The front wheels of a classroom robot car need a rim that carries a rubber tyre and fits on a steel axle. It should look like a road car's wheel. 6,000 a year, so the tool should be simple. Datum: the tyre's inner face, z outward.

- The tyre is a rubber cup that is stretched on by hand, without glue. Its bore is 32.2 mm up to z = 10.2. From there a lip of 25 mm closes round the wheel's face. The tyre ends at z = 12.5.
- The axle is 2.5 mm across, knurled, and pressed in from the inner side. Its end is at z = 9.
- The knuckle's end face is at z = −1.3. The hub runs against it with 0.15 mm of float.
- The wheel carries up to 3.5 N.

The rim is moulded in ABS, which takes a press fit and shows fine detail. All its surfaces face one way or the other along the axle, so two plain mould halves form it without side cores.

The barrel is 33 mm across and 10.2 mm long, so the tyre's bore stretches by 2.5%. Beyond it the face steps in to 25.6 mm, and the tyre's lip grips there, and the barrel's end keeps it from walking off inboard. The barrel's wall is 1.1 mm.

The hub is 5.6 mm across and starts at z = −1.15, which gives the 0.15 mm of float. Its bore is 2.46 mm, 0.04 mm tight on the axle, and stops at z = 9, so the axle can't show in the face. Five small ribs run along the hub.

For looks, the face has five pairs of spokes, 1.5 mm wide, with dummy wheel nuts and a cap outline sunk 0.6 mm. The windows between the spokes have 1° of draft.

The part in CadQuery (millimetres):

```python
"""Rim."""

import math
import cadquery as cq

WIDTH = 135
KINGPIN_X = 44
LEAD_IN, ROOT_R = 0.3, 0.5
DRAFT, LEAST_DRAFT = 1, 0.6
KNUCKLE_REACH = 9.7
TYRE_W = 12.5
BARREL_D, BARREL_L, RIM_WALL = 33, 10.2, 1.1
FACE_D, FACE_Z, FACE_BORE = 25.6, 12.4, 22.8
SPOKE_PAIRS, SPOKE_W = 5, 1.5
SPOKE_SPLAY, SPOKE_ROOT = 13.5, 0.2  # each spoke leans from its pair's middle, and starts beside it
SLIT_FROM, WINDOW_FROM = 5.7, 5.2
LUG_R, LUG_WELL_D, LUG_D, LUG_DEPTH = 3.5, 2.3, 1.4, 0.6
CAP_D, CAP_GROOVE = 3.8, 0.6
HUB_D, HUB_RIB_R, HUB_RIB_T, HUB_RIB_Z = 5.6, 3.7, 1, 1
AXLE_L = 40
AXLE_INNER_X = 24
HUB_BORE = 2.46  # 0.04 tight on the axle's knurled end
AXLE_FLOAT = 0.15
WHEEL_X = WIDTH / 2 - TYRE_W
HUB_Z = KINGPIN_X + KNUCKLE_REACH + AXLE_FLOAT - WHEEL_X
HUB_FLOOR_Z = AXLE_INNER_X + AXLE_L - WHEEL_X


def slope(length, angle=DRAFT):
    return length * math.tan(math.radians(angle))


def polar(radius, angle):
    return radius * math.cos(math.radians(angle)), radius * math.sin(math.radians(angle))


def rim_windows():
    """The openings of one fifth of the rim's face: the slit within a pair of spokes, and the window between two pairs."""
    ring_r, half_pitch = FACE_BORE / 2, 180 / SPOKE_PAIRS
    sketches = []
    for middle, splay, start, offset in (
        (0, SPOKE_SPLAY, SLIT_FROM, SPOKE_ROOT - SPOKE_W / 2),
        (half_pitch, half_pitch - SPOKE_SPLAY, WINDOW_FROM, -SPOKE_ROOT - SPOKE_W / 2),
    ):
        sin, cos = math.sin(math.radians(splay)), math.cos(math.radians(splay))
        nose_r = (start * sin + offset) / (1 - sin)
        nose_x, nose_y = start + nose_r - nose_r * sin, nose_r * cos
        corner_x, corner_y = polar(ring_r, splay + math.degrees(math.asin(offset / ring_r)))
        outline = (
            cq.Workplane("XY")
            .moveTo(nose_x, nose_y)
            .threePointArc((start, 0), (nose_x, -nose_y))
            .lineTo(corner_x, -corner_y)
            .threePointArc((ring_r, 0), (corner_x, corner_y))
            .close()
            .val()
        )
        opening = cq.Sketch().face(outline).vertices(">X").fillet(ROOT_R).reset()
        sketches.append(opening.moved(cq.Location(cq.Vector(0, 0, 0), cq.Vector(0, 0, 1), middle)))
    return sketches


barrel_r, web_z = BARREL_D / 2, BARREL_L - RIM_WALL
half = (
    cq.Sketch()
    .polygon([
        (0, FACE_Z), (0, HUB_Z), (HUB_D / 2, HUB_Z), (HUB_D / 2 + slope(web_z - HUB_Z), web_z),
        (barrel_r - RIM_WALL - slope(web_z), web_z), (barrel_r - RIM_WALL, 0), (barrel_r, 0),
        (barrel_r - slope(BARREL_L, LEAST_DRAFT), BARREL_L),
        (FACE_D / 2, BARREL_L), (FACE_D / 2 - slope(FACE_Z - BARREL_L), FACE_Z), (0, FACE_Z),
    ])
    .vertices(cq.selectors.BoxSelector((1, web_z - 0.1, -1), (BARREL_D, FACE_Z + 0.1, 1)))
    .fillet(ROOT_R)
    .reset()
)
rim = cq.Workplane("XZ").placeSketch(half).revolve(360, (0, 0, 0), (0, 1, 0))

hub_ribs = (
    cq.Workplane("XY", origin=(0, 0, web_z))
    .polarArray(HUB_D / 2, 0, 360, SPOKE_PAIRS)
    .rect(2 * HUB_RIB_R - HUB_D, HUB_RIB_T)
    .extrude(HUB_RIB_Z - web_z, taper=LEAST_DRAFT)
)
rim = rim.union(hub_ribs)

openings = (
    cq.Workplane("XY", origin=(0, 0, FACE_Z))
    .placeSketch(*rim_windows())
    .extrude(web_z - FACE_Z, taper=DRAFT)
)
for i in range(SPOKE_PAIRS):
    rim = rim.cut(openings.rotate((0, 0, 0), (0, 0, 1), i * 360 / SPOKE_PAIRS))

# dummy wheel nuts in their wells, and the hub cap's outline
lug_wells = (
    cq.Workplane("XY", origin=(0, 0, FACE_Z))
    .polarArray(LUG_R, 0, 360, SPOKE_PAIRS)
    .circle(LUG_WELL_D / 2)
    .end()
    .polygon(6, LUG_D)
    .extrude(-LUG_DEPTH)
)
cap_groove = (
    cq.Workplane("XY", origin=(0, 0, FACE_Z))
    .circle(CAP_D / 2 + CAP_GROOVE)
    .circle(CAP_D / 2)
    .extrude(-LUG_DEPTH)
)
rim = rim.cut(lug_wells).cut(cap_groove)

result = (
    rim.faces("<Z")
    .workplane(origin=(0, 0, HUB_Z))
    .cskHole(HUB_BORE, HUB_BORE + 2 * LEAD_IN, 90, depth=HUB_FLOOR_Z - HUB_Z)
)
```
